The upper arm of a six-axis robot, 50 a year, needs a hollow link between the end pieces of its shoulder and elbow joints. Those end pieces have sockets 95.3 mm in diameter and 15 mm deep, facing each other, with their floors 240 mm apart, and in each a pair of 4 mm pins, 7 mm from the floor and 30° either side of a common line, keeps the two joints' axes parallel. Bending reaches 200 Nm at the peak and about 120 Nm at rest, the tool works some 600 mm beyond the elbow, and four thin cables run inside.

A round tube bends equally little in every direction and needs little more than sawing, so I take drawn 6061-T6, 95 mm outside. That leaves 0.15 mm all round in the sockets for adhesive.

The wall is 3 mm. Strength hardly asks for it: the section modulus is 19,300 mm³, so 200 Nm give 10 MPa. Stiffness does. At rest, 120 Nm over 240 mm tilt the elbow by 120,000 × 240/(69,000 × 918,000) = 0.00045 rad, or 0.27 mm at 600 mm. A 2 mm wall would make it 0.40 mm. The tube weighs 0.56 kg, so there is little to save.

It is cut to 240 mm and meets both socket floors. Four 4 mm holes are reamed, two near each end at ±30° and 7 mm in, and all from one setting of the angle, since any twist between the pairs would show at the elbow.

The model, in build123d:

```python
"""Upper tube."""

import math
from dataclasses import dataclass
from functools import cache
from build123d import *

UPPER_ARM = 408
UPPER_D = 95
ARM_WALL = 3
COLLAR_SEAT = 2
COLLAR_SCREW_Z = 9
STANDOFF_TOP = 6
BOARD_T = 1.6
BOARD_NOTCH = (16, 12)
SIGNAL_SET_BACK = 6.5
WAVE_SPRING = (1.2, 0.4)


@dataclass(frozen=True)
class Module:
    """One size of joint. z runs along its axis from the side port's centre, the output at -z; the port looks along +x."""
    name: str
    # outside
    r: float
    port_r: float
    port: float
    lip: float
    face: float
    slant_z: float
    slant: float
    top: float
    arch: tuple  # the shallow recess on each flank, at the output end: width, height, depth
    # coupling
    spigot_r: float
    spigot: float
    pocket_r: float
    window: tuple  # z, diameter
    screw: int
    count: int
    coupling_screw: int
    key: tuple  # dowel diameter, length
    dish: tuple  # radius, depth
    hub_r: float
    # reducer
    gear: int
    gear_r: float
    bolt_r: float
    bolt: tuple  # thread, length
    tap_relief: float  # diameter of the flute in the chamber's wall that lets a drill's or tap's holder down to each bolt hole, if it needs one
    gear_z: tuple  # bearing front, cup base, cup floor, circular spline front, its back
    race_r: float
    cup_r: float
    pilot: tuple  # radius, height
    clamp: tuple  # spigot radius, flange radius, flange thickness
    clamp_screw: tuple  # thread, length, circle radius
    wave_screw: tuple  # thread, length, circle radius
    drive_pin: tuple  # diameter and length of the two dowels through clamp ring, flexspline, inner ring and output flange
    # motor
    shoulder_z: float
    stator: tuple  # bore radius, outer radius, front, back
    magnet: tuple  # bore radius, front, back
    front_bearing: tuple  # bore, outside, width
    rear_bearing: tuple
    seal: tuple
    tube_seal: tuple
    seat_z: float
    rear_t: float
    rear_spigot: float
    tube: tuple  # outside diameter, wall
    bush: tuple  # outside diameter, length
    # brake, encoders and board
    brake: tuple  # radius, height
    brake_screw: tuple  # circle radius, length
    standoff: tuple  # circle radius, length
    board_r: float
    lead: tuple  # the motor's lead: its diameter, circle radius and angle; its hole in the rear flange; the diameter of its three wires
    ring_screw: tuple  # set screw of the encoder rings: thread, length
    heat_post: tuple  # diameter, x, y
    bus_plug: tuple  # from the cores' bend to the plug's mouth, pitch of the power pins, offset of the signal plug
    stacked_inlet: bool  # the power plug at the notch has its pins one above the other, so that it can't be swapped with the one behind the fuse
    motor_plug: tuple  # it lies on the board and looks along -x: x and y of its mouth, its pitch; x and y of its notch's corner; x and y where the wires come up
    peg: tuple  # hole for a power plug's peg: distance behind the mouth, diameter
    core: tuple  # diameter of the two power cores, and the pitch at which they and the two pairs pass the joint

    lip_r = property(lambda s: s.port_r - 2)
    nose = property(lambda s: s.face + 1)
    chamber_r = property(lambda s: s.gear_r + 0.3)
    rear_r = property(lambda s: s.stator[1] - 2)
    rear_z = property(lambda s: s.seat_z + s.rear_t)
    front_z = property(lambda s: s.shoulder_z + 1)
    rear_face = property(lambda s: s.seat_z - s.rear_spigot)
    rear_bearing_z = property(lambda s: s.rear_face - 1)
    spring_seat = property(lambda s: s.rear_bearing_z + s.rear_bearing[2] + WAVE_SPRING[0])
    shaft_front = property(lambda s: s.gear_z[4] - 2.5)
    shaft_bore = property(lambda s: s.bush[0] / 2 - 0.25)
    tail_r = property(lambda s: s.rear_bearing[0] / 2 - 0.25)
    flat = property(lambda s: s.tail_r - 0.9)
    ring_r = property(lambda s: s.tail_r - 0.5)  # the motor encoder's seat
    brake_top = property(lambda s: s.rear_z + s.brake[1])
    reader_top = property(lambda s: s.rear_z + s.brake_screw[1] - 5)
    ring_z = property(lambda s: s.brake_top + 0.5)
    shaft_end = property(lambda s: s.reader_top - BOARD_T - 1.4)
    tube_from = property(lambda s: s.gear_z[1] - 3)
    lip_bore = property(lambda s: s.tube[0] - 2 * s.tube[1] + 1)
    tube_to = property(lambda s: s.reader_top + 5)
    board_z = property(lambda s: s.rear_z + s.standoff[1])
    cap_seat = property(lambda s: s.board_z + BOARD_T + STANDOFF_TOP)
    clamp_seat = property(lambda s: s.gear_z[2] + s.clamp[2] - s.clamp_screw[1])
    key_depth = property(lambda s: s.lip / 2 + s.key[0] / 2 + 0.5)
    bolts = property(lambda s: ring(s.bolt_r, s.count, 180 / s.count))
    clamp_bolts = property(lambda s: ring(s.clamp_screw[2], s.count, 180 / s.count))
    wave_bolts = property(lambda s: ring(s.wave_screw[2], 4, 45))
    rear_bolts = property(lambda s: ring(s.bolt_r, 4, 45))
    brake_bolts = property(lambda s: ring(s.brake_screw[0], 3))
    drive_pins = property(lambda s: ring(s.clamp_screw[2], 2))
    pin_z = property(lambda s: s.gear_z[2] + s.clamp[2] - s.drive_pin[1])
    lead_way = property(lambda s: ring(s.lead[1], 1, s.lead[2]))
    lead_inside = property(lambda s: s.lead[1] < s.brake[0])  # the lead passes through the brake, not beside it
    notch_x = property(lambda s: s.board_r - BOARD_NOTCH[0] / 4 - 1)  # where the cores pass the board's rim
    signal_mouth = property(lambda s: s.board_r - SIGNAL_SET_BACK)
    standoffs = property(lambda s: ring(s.standoff[0], 3, 60))
    coupling_angles = property(lambda s: [(k + 0.5) * 360 / s.count for k in range(s.count)])
    socket = property(lambda s: Plane((s.port, 0, 0), x_dir=(0, 0, -1), z_dir=(1, 0, 0)).location)


LARGE = Module("Large", r=59, port_r=58, port=82, lip=11.5, face=-67, slant_z=47, slant=13.5, top=87, arch=(104, 28, 0.8),
               spigot_r=50, spigot=13, pocket_r=46, window=(37, 16), screw=4, count=8, coupling_screw=14, key=(4, 10), dish=(35, 9), hub_r=36,
               gear=25, gear_r=53.5, bolt_r=48, bolt=(5, 55), tap_relief=15, gear_z=(-61, -48, -45, -37, -25), race_r=39, cup_r=31, pilot=(38, 2),
               clamp=(12, 24, 6), clamp_screw=(6, 30, 18), wave_screw=(3, 12, 16), drive_pin=(4, 26),
               shoulder_z=-20, stator=(26.6, 42.5, -10, 20), magnet=(19, -6, 16), front_bearing=(40, 52, 7), rear_bearing=(25, 37, 7),
               seal=(40, 52, 5), tube_seal=(18, 24, 3), seat_z=24, rear_t=6, rear_spigot=3, tube=(18, 1.5), bush=(20, 8),
               brake=(35, 20), brake_screw=(30, 35), standoff=(44, 40), board_r=53, lead=(5.1, 37.7, 200, 13, 2.1), ring_screw=(3, 4), heat_post=(14, -17, -42),
               bus_plug=(22, 5, 9.7), stacked_inlet=False, motor_plug=(-27.7, -26.5, 3.5, -39.5, -19.5, -43.5, -24.5), peg=(), core=(2.1, 2.5))
UPPER_L = UPPER_ARM - 2 * (LARGE.port + COLLAR_SEAT)
TOP = (Align.CENTER, Align.CENTER, Align.MAX)
CUT = Mode.SUBTRACT


def ring(r, n, start=0):
    return [(r * math.cos(a), r * math.sin(a)) for a in (math.radians(start + k * 360 / n) for k in range(n))]


def radial(r, z, angles):
    return [Rot(0, 0, a) * Pos(r, 0, z) * Rot(0, 90, 0) for a in angles]


def outline(points, plane=Plane.XY):
    """A closed outline; a third number rounds that corner."""
    with BuildSketch(plane) as sketch:
        with BuildLine():
            Polyline(*[p[:2] for p in points], close=True)
        make_face()
        for x, y, r in (p for p in points if len(p) == 3):
            fillet(sketch.vertices().sort_by_distance((x, y, 0))[0], r)
    return sketch.sketch


def chamfered(points):
    """A lathe profile (r, z); a third number chamfers that corner."""
    out = []
    for before, p, after in zip(points[-1:] + points[:-1], points, points[1:] + points[:1]):
        if len(p) == 2:
            out.append(p)
            continue
        for q in (before, after):
            f = p[2] / math.dist(p[:2], q[:2])
            out.append((p[0] + (q[0] - p[0]) * f, p[1] + (q[1] - p[1]) * f))
    return out


def section(points):
    return outline(chamfered(points), Plane.XZ)


def annulus(r0, r1, z0, z1):
    return section([(r0, z0), (r1, z0), (r1, z1), (r0, z1)])


def holes(places, d, depth):
    """Each place lies on the face and looks out of it."""
    with Locations(*places):
        Cylinder(d / 2, depth, align=TOP, mode=CUT)


COLLAR_PINS = (-30, 30)  # dowels through collar and tube keep the elbow's axis parallel to the shoulder's
UPPER_PINS = [p for z in (COLLAR_SCREW_Z - COLLAR_SEAT, UPPER_L + COLLAR_SEAT - COLLAR_SCREW_Z) for p in radial(UPPER_D / 2, z, COLLAR_PINS)]


@cache
def make_upper_tube():
    with BuildPart() as part:
        revolve(annulus(UPPER_D / 2 - ARM_WALL, UPPER_D / 2, 0, UPPER_L), Axis.Z)
        holes(UPPER_PINS, 4, 5)
    return part.part


result = make_upper_tube()
```
